A drone's battery needs a conductor from its protection board to the minus cup of its plug. Everything is measured from the centre of the lower cell's plus pole, in the plane of the cell ends. The board's outer face is 8.1 mm to the right, its end 0.5 mm inside the plane, and the pad is centred 7.6 mm up, with a live joint starting 9.9 mm up. The plug's cup, 2.6 mm across, points down and ends 6.9 mm below the datum, 2.5 to the right and 4.4 behind the plane. The plus pole has an insulating wall round it out to a radius of 4.5 mm, which the conductor must pass outside. It carries 17 A at peak and 5.7 A steady in a closed space, with resin round its lower end; 200 a year.

The route round the plus pole is about 20 mm long and only some 3 mm wide, and the closed space holds the heat in. In 0.2 mm steel that would be 4.7 mΩ and 1.4 W at the peak. Copper has 0.6 mΩ and makes 0.2 W. Nothing here is welded to a cell, so copper brings no trouble, and tin plating makes it solder easily.

The blank is laser cut. It comes down beside the pole, then slants inward and stays at least 4.7 mm from the pole's centre, just outside the wall.

Each end is bent with a 0.4 mm inner radius. The upper one is a lap 2.6 mm wide that lies 3.8 mm along the board and keeps 1 mm from the next joint. The lower one is a foot 3.6 mm wide that runs out flat under the cup.

CAD program (build123d, mm):

```python
"""Minus lead. x points right, y up and z back, away from the cells; z = 0 is the plane of the cell ends, and the plus pole's centre lies at (0, 11.4, 0)."""

from build123d import *

CELL_D = 18.4
CELL_Z0 = 11.4
LINER_T = 0.2
CELL_PITCH = CELL_D + 2 * LINER_T
WAIST_Z = CELL_Z0 + CELL_PITCH / 2
STRIP_T = 0.2
STRIP_BEND_R = 0.4
LEAD_W = 3.6
LEAD_FOOT = 5.4
GUARD_Y = 7.1
GUARD_T = 1
LAP_L, LAP_W, LAP_GAP = 4.5, 2.6, 1  # the end that is folded onto the protection board's pad, and its gap to the next joint
XT_PITCH = 5
XT_CUP_L = 3
XT_BODY = 3.5
XT_Z = 11
XT_CUP_Z = XT_Z - XT_BODY - XT_CUP_L
LAP_Y = GUARD_Y + GUARD_T - STRIP_BEND_R  # where a lap's bend begins
MINUS_LAP = WAIST_Z - (LAP_W + LAP_GAP) / 2
LEAD_Z = XT_CUP_Z + STRIP_BEND_R  # where a lead's bend begins
LEAD_Y0, LEAD_Y1 = (XT_PITCH - LEAD_W) / 2, (XT_PITCH + LEAD_W) / 2
MINUS_FLAT = [(LEAD_Y0, LEAD_Z), (LEAD_Y1, LEAD_Z), (LEAD_Y1, LEAD_Z + 0.3), (LAP_Y, CELL_Z0 - 3.4), (LAP_Y, MINUS_LAP - LAP_W / 2), (LAP_Y, MINUS_LAP + LAP_W / 2),
              (4.7, MINUS_LAP + LAP_W / 2), (4.7, CELL_Z0 - 2.1), (2.6, CELL_Z0 - 4.4), (LEAD_Y0, CELL_Z0 - 5)]


def bent_end(plane, length, width):
    """An end that runs on along the plane's x from its origin, on the inner face, and is bent square toward the plane's y."""
    outer = STRIP_BEND_R + STRIP_T
    with BuildPart() as end:
        with BuildSketch(plane):
            with Locations((0, STRIP_BEND_R)):
                Circle(outer)
                Circle(STRIP_BEND_R, mode=Mode.SUBTRACT)
                Rectangle(outer, outer, align=(Align.MIN, Align.MAX), mode=Mode.INTERSECT)
            with Locations((STRIP_BEND_R, STRIP_BEND_R)):
                Rectangle(STRIP_T, length - outer, align=Align.MIN)
        extrude(amount=width / 2, both=True)
    return end.part


flat = MINUS_FLAT
foot = XT_PITCH / 2
lap = MINUS_LAP
way = -1

with BuildPart() as part:
    with BuildSketch():
        Polygon(*flat, align=None)
    extrude(amount=STRIP_T)
    if foot is not None:
        add(bent_end(Plane((foot, LEAD_Z, STRIP_T), x_dir=(0, -1, 0), z_dir=(-1, 0, 0)), LEAD_FOOT, LEAD_W))
    if lap is not None:
        add(bent_end(Plane((LAP_Y, lap, STRIP_T * (way > 0)), x_dir=(1, 0, 0), z_dir=(0, -way, 0)), LAP_L, LAP_W))

result = part.part
```
